A small motor drives the first wheel of a robot joint's gear train through this pinion, at up to 13,000 rpm and 0.039 N m. The motor shaft is 2 mm thick, ends 6 mm before the motor's face, and has a knurl of 2.04 mm on its last 4.2 mm. The wheel has 52 teeth of module 0.3, 20° pressure angle and a profile shift of -0.5; its axis is 9.6 mm away, and its teeth lie 3.6 to 4.8 mm before the motor's face. The motor goes in with the pinion already on it, through a 6 mm hole. A housing wall stands 6.5 mm before the face. The train is greased, and 3,000 pinions are used a year.

Centres of 9.6 mm at module 0.3 make 64 teeth in all, so the pinion gets 12. That few would be undercut without a profile shift of about 0.3. I use +0.5, which matches the wheel and also thickens the wall between tooth root and bore to 0.58 mm. The tip is then 4.5 mm across and passes the 6 mm hole.

The teeth carry 0.039 N m/1.8 mm = 22 N, little enough for 42CrMo4 without a hardened case. The blank is turned and its 2 mm bore reamed in one holding, so the two run true; then it is hobbed and tumbled.

The wheel needs only 1.2 mm of face. The pinion is 4.2 mm long so that it grips the whole knurl, and it is pressed on flush with the shaft's end. A small chamfer at the motor end of the bore leads it on.

The model, in build123d:

```python
"""Motor pinion. Z = 0 is its end toward the motor, 1.8 mm before the motor's face; +Z points away from the motor."""

import math
from collections import namedtuple
from build123d import *

MOTOR_SHAFT_D = 2
MOTOR_PINION_L = 4.2
Gear = namedtuple("Gear", "module teeth shift")
PRESSURE_ANGLE = 20
MOTOR_PINION = Gear(0.3, 12, 0.5)
BACKLASH, ROOT_FILLET = 0.02, 0.4  # off each tooth; in modules
TOOTH_CHAMFER = 0.1


def tip_d(gear):
    return gear.module * (gear.teeth + 2 + 2 * gear.shift)


def root_d(gear):
    return gear.module * (gear.teeth - 2.5 + 2 * gear.shift)


def polar(radius, degrees, about=(0, 0)):
    return about[0] + radius * math.cos(math.radians(degrees)), about[1] + radius * math.sin(math.radians(degrees))


def prism(outline, z0, z1, mode=Mode.ADD):
    """Extrudes an outline between two heights of the part that is being built."""
    return extrude(outline.moved(Pos(Z=z0)).faces(), z1 - z0, dir=(0, 0, 1), mode=mode)


def bore(places, diameter, z0, z1, sink=0, drilled=None):
    """Holes from the mouth at z0 to z1, with a lead-in; drilled: (core diameter, z) goes on to a drill's point."""
    way, radius = math.copysign(1, z1 - z0), diameter / 2
    wall = [(radius + sink, z0), (radius, z0 + way * sink)] if sink else [(radius, z0)]
    floor = [(drilled[0] / 2, z1), (drilled[0] / 2, drilled[1]), (0, drilled[1] + way * 0.3 * drilled[0])] if drilled else [(0, z1)]
    tool = Solid.revolve(Face(Wire.make_polygon([(r, 0, z) for r, z in [(0, z0), *wall, (radius, z1), *floor]])), 360, Axis.Z)
    with Locations(*places):
        add(tool, mode=Mode.SUBTRACT)


def tooth_outline(gear):
    """Involute teeth, the first on +X."""
    angle, pitch = math.radians(PRESSURE_ANGLE), gear.module * gear.teeth / 2
    base, tip, root = pitch * math.cos(angle), tip_d(gear) / 2, root_d(gear) / 2
    thick = gear.module * (math.pi / 2 + 2 * gear.shift * math.tan(angle)) - BACKLASH

    def flank(radius, centre, side):
        pressure = math.acos(min(base / radius, 1))
        half = thick / (2 * pitch) + math.tan(angle) - angle - math.tan(pressure) + pressure
        return polar(radius, centre + side * math.degrees(half))

    step, edges = 360 / gear.teeth, []
    start = max(base, root + ROOT_FILLET * gear.module)
    for centre in (k * step for k in range(gear.teeth)):
        rising, falling = ([flank(r, centre, side) for r in (start, (start + tip) / 2, tip)] for side in (-1, 1))
        edges += [Edge.make_three_point_arc(*rising), Edge.make_three_point_arc(rising[2], polar(tip, centre), falling[2]), Edge.make_three_point_arc(*falling[::-1])]
        edges.append(Edge.make_three_point_arc(falling[0], polar(root, centre + step / 2), flank(start, centre + step, -1)))
    return Face(Wire(edges))


with BuildPart() as pinion:
    prism(tooth_outline(MOTOR_PINION), 0, MOTOR_PINION_L)
    bore([(0, 0)], MOTOR_SHAFT_D, 0, MOTOR_PINION_L, TOOTH_CHAMFER)

result = pinion.part
```
